A rescue drone carries its satellite receiver and compass on a small shelf above the flight controller. Design that shelf; 60 are needed a year.

- Datum: the shelf's centre, y forward.
- It rests on four spacers, 6 mm across with M3 threads, at x = ±20, y = ±64.
- The receiver, 44 × 44 mm and 25 g, sits on top at y = −25. The compass, 36 wide × 24 mm long and 8 g, sits on top at y = 40. Each has two M3 threads, 5 mm deep, at x = ±13, and is screwed from below with M3 × 6 screws. These and the spacers' screws are class 10.9 steel.
- Leads pass on both sides: stay within 60 × 150 mm.
- It must not disturb the compass or short a lead that touches it.
- A hard landing decelerates it at 27 g.

The shelf must be light, non-magnetic and insulating. Phenolic laminate is all three, and a flat plate can be routed from sheet in one setting with no tooling. Steel screws, though, are magnetic and can still disturb the compass: its own two stand 13 mm from its centre, and those that hold the shelf to the two front spacers 31 mm. The designer who chooses the screws is therefore asked to make these four brass, in the same sizes: M3 × 6 for the compass and M3 × 8 for the spacers. They fit the same holes and threads, and a hard landing's 9 N is little for even one of them.

The thickness follows from the screws: 2 mm leaves 4 mm of an M3 × 6 in a thread 5 mm deep, so it holds without bottoming. The outline is 52 × 140 mm with 6 mm corners, which puts 6 mm of material between each spacer's centre and the nearest edges. All eight holes are 3.4 mm.

Between the two units a 34 × 20 mm window takes out about 2 g and leaves a 9 mm strip on each side. At 27 g the 33 g of equipment press with 9 N. Taken as one force in the middle of the 128 mm span, that is 0.29 N m on two strips of 9 × 2 mm, or 24 MPa, which the laminate carries easily.

The part in FreeCAD (millimetres):

```python
"""Deck."""

import FreeCAD as App
import Part
from FreeCAD import Vector

M3_CLEAR = 3.4
PLATE_T = 2
DECK_SIZE = (52, 140)
WINDOW_R = 5


def corners(x, y):
    return [(x, y), (-x, y), (-x, -y), (x, -y)]


DECK_SPACERS = corners(20, 64)
UNITS = {"control radio": (-100, 57, 30, 12), "gimbal controller": (88, 44, 26, 10), "video radio": (92, 50, 30, 12),
         "satellite receiver": (-25, 44, 44, 10), "compass": (40, 36, 24, 7)}  # y, width, length, height
UNIT_BOLT = 13


def unit_bolts(*names):
    return [(s * UNIT_BOLT, UNITS[name][0]) for name in names for s in (-1, 1)]


DECK_HOLES = [*DECK_SPACERS, *unit_bolts("satellite receiver", "compass")]  # brass screws for the compass and the two front spacers


def rounded_plate(width, length, radius, x=0, y=0):
    plate = Part.makeBox(width, length, PLATE_T, Vector(x - width / 2, y - length / 2, 0))
    upright = [e for e in plate.Edges if e.BoundBox.ZLength > PLATE_T / 2]
    return plate.makeFillet(radius, upright)


deck = rounded_plate(*DECK_SIZE, 6)
window = rounded_plate(34, 20, WINDOW_R, y=12)
holes = [Part.makeCylinder(M3_CLEAR / 2, PLATE_T, Vector(x, y, 0)) for x, y in DECK_HOLES]
deck = deck.cut([window, *holes])

result = deck
Part.show(result)
```
